Nine of these a year hold the servos of a small indoor walking robot to flat plates and brackets. Taking the mounting plane and its centre as datum, the servo presents two parallel tab faces 32 mm apart, each with two M2 holes 16 mm apart and 6.5 mm above the plane; the tabs' edges lie 4 mm above it and the case between them, 23 mm wide, 7 mm above it. On the six leg servos a turning horn, 22 mm across, stands just outside one tab face, with its axis 20 mm above the plane and 14 mm from the centre, along the row of holes. The plate behind has three or four M2 clearance holes on a 16 mm circle, on the two centre lines, with screws driven from its far side, and a snagged foot loads the joint with 1.75 N m in the plane of the tab faces.

The screws arrive from behind the plate, so the threads must be in this piece. At nine a year it is printed in PA12 powder, and brass M2 inserts give threads that can be undone.

The body is a 38.3 x 25 x 3 mm plate, which passes 1 mm under the servo's tabs. The inserts need 4 mm of depth, so they stand in 6.6 mm bosses that rise into the 7 mm space between the tabs.

Four ears, 3 mm thick, straddle the tab faces with 0.15 mm of play on each side for the print's scatter. On a leg servo one ear, of 3.5 mm radius, passes the horn by √(13.5² + 6²) - 3.5 - 11 = 0.27 mm, and the 0.3 mm of play round its screw can use that up. Pushing the clip away from the horn while the screws are tightened isn't enough, since a snag can shift it back. So the ears' radius must come down to 3.2 mm: that leaves 0.57 mm to the horn, and 3.2 - 2.2 = 1 mm of wall round the sunk screw heads. The moment acts on ear pairs 16 mm apart: 1.75 / 0.016 = 109 N, or 55 N an ear. Under the sunk screw heads 1.9 mm is left, which bears 55 / (2 x 1.9) = 14 MPa, against about 48 for the nylon. One insert can see the full 109 N, so its pull-out needs a test.

CAD program (build123d, mm):

```python
"""Servo clip."""

from functools import cache
from build123d import *

M2_HOLE = 2.4
INSERT, BOSS_D = {2: (3, 4), 3: (4, 6)}, {2: 6.6, 3: 9}
HEAD_SEAT = 4.4  # counterbore for an M2 head
PITCH = 8
KIT_BORE, KIT_WIDTH, KIT_WALL = 8, 25, 3
DIAMOND = [(PITCH, 0), (0, PITCH), (0, -PITCH), (-PITCH, 0)]  # holes of the plate behind: four M2 on a 16 mm circle
SERVO_FACE = 16
CLIP_EAR_Z, CLIP_EAR_R, CLIP_PLAY = 6.5, 3.5, 0.15
CLIP_EAR_FACE = SERVO_FACE + CLIP_PLAY + KIT_WALL
CLIP_EAR_SEAT = CLIP_EAR_FACE - 1.1
UP = (Align.CENTER, Align.CENTER, Align.MIN)


@cache
def make_servo_clip():
    """Plate with four ears that straddle a servo's tabs, on its side or on its end."""
    with BuildPart() as clip:
        Box(2 * CLIP_EAR_FACE, KIT_WIDTH, KIT_WALL, align=UP)
        chamfer(clip.faces().sort_by(Axis.Z)[0].edges().filter_by(Axis.Y), 1.2)
        for side in (-1, 1):
            with BuildSketch(Plane.YZ.offset(side * (CLIP_EAR_FACE - KIT_WALL / 2))):
                with Locations((-PITCH, CLIP_EAR_Z), (PITCH, CLIP_EAR_Z)):
                    Circle(CLIP_EAR_R)
                    Rectangle(2 * CLIP_EAR_R, CLIP_EAR_Z - KIT_WALL, align=(Align.CENTER, Align.MAX))
                    Circle(M2_HOLE / 2, mode=Mode.SUBTRACT)
            extrude(amount=KIT_WALL / 2, both=True)
            with BuildSketch(Plane.YZ.offset(side * CLIP_EAR_SEAT)):
                with Locations((-PITCH, CLIP_EAR_Z), (PITCH, CLIP_EAR_Z)):
                    Circle(HEAD_SEAT / 2)
            extrude(amount=side * KIT_WALL, mode=Mode.SUBTRACT)
        with Locations(*DIAMOND):
            Cylinder(BOSS_D[2] / 2, INSERT[2][1], align=UP)
            Cylinder(INSERT[2][0] / 2, INSERT[2][1], align=UP, mode=Mode.SUBTRACT)
        Cylinder(KIT_BORE / 2, KIT_WALL, align=UP, mode=Mode.SUBTRACT)
    return clip.part


result = make_servo_clip()
```
